Two fork-shaped optical switches must tell a controller when a turntable stands at one of its 20 equal stations, and which station is home. The part that interrupts their beams turns with an 8 mm spindle that has a 1 mm deep flat, and is clamped along the spindle between a pulley and a 16 mm washer. Measured from the flat, the home switch stands at 180° with its fork tips at 36.5 mm radius, and the step switch at 216° with its tips at 40 mm. Each fork is 9 mm deep with a 5 mm gap, and its beam crosses 2.2 mm in from the tips. Both switches can be shifted 4 mm either way along the disc's rim, to set where a station stops. It runs dry inside a case, at 72°/s at most; 300 a year.

A flat disc does this, laser cut from 1.2 mm steel and blackened. In the 5 mm gap it leaves 1.9 mm on each side.

The beams cross at 42.2 mm radius for the step switch and 38.7 mm for home. With a disc radius of 44 mm both are covered, and the rim stays 1.5 mm or more from the bottom of either fork. Twenty notches, 2 mm wide and 3.5 mm deep, reach in to 40.5 mm: they open the step beam but stop 1.8 mm short of the home beam. One notch is 8 mm deep, reaches 36 mm and opens both.

The centre hole is D-shaped with 0.05 mm of play a side, so the spindle's flat sets the angle roughly and no one has to time the disc by eye. On the spindle's seat, turned to 7.97 mm, the play still lets the disc turn up to 2.6° either way until it is clamped. That is 1.9 mm at the step beam, and it is taken up by shifting the switches once the disc is tight. The deep notch lies exactly opposite the flat. The disc is therefore symmetrical and works either way up.

The model, in build123d:

```python
"""Flag disc. Angles count from the x axis, with the spindle's flat at -18 degrees: 162 and 198 here are 180 and 216 from the flat."""

from build123d import *

SHEET = 1.2
PULLEY_SEAT_D = 8  # ends in a thread M8 x 1 - 6g, whose nut draws disc and pulley against the shoulder
FLAT_DEPTH = 1
DISC_R = 44
NOTCH_W = 2
NOTCH_DEPTH = (3.5, 8)  # for each row, and for home
DISC_PLAY = 0.05  # a side, in the D-shaped hole that keys it to the spindle
SWITCHES = {"home": (162, 36.5), "step": (198, 40)}  # angle, radius of the fork's tips
ROWS = 20
FLAT_ANGLE = SWITCHES["home"][0] - 180  # the spindle's flats lie opposite the home notch, so the disc fits either way up

with BuildPart() as disc:
    with BuildSketch():
        Circle(DISC_R)
        for count, depth in zip((ROWS, 1), NOTCH_DEPTH):
            with PolarLocations(DISC_R, count, SWITCHES["home"][0]):
                SlotOverall(2 * depth, NOTCH_W, mode=Mode.SUBTRACT)
        Circle(PULLEY_SEAT_D / 2 + DISC_PLAY, mode=Mode.SUBTRACT)
        with PolarLocations(PULLEY_SEAT_D / 2 - FLAT_DEPTH + DISC_PLAY, 1, FLAT_ANGLE):
            Rectangle(PULLEY_SEAT_D, PULLEY_SEAT_D, align=(Align.MIN, Align.CENTER))
    extrude(amount=SHEET)

result = disc.part
```
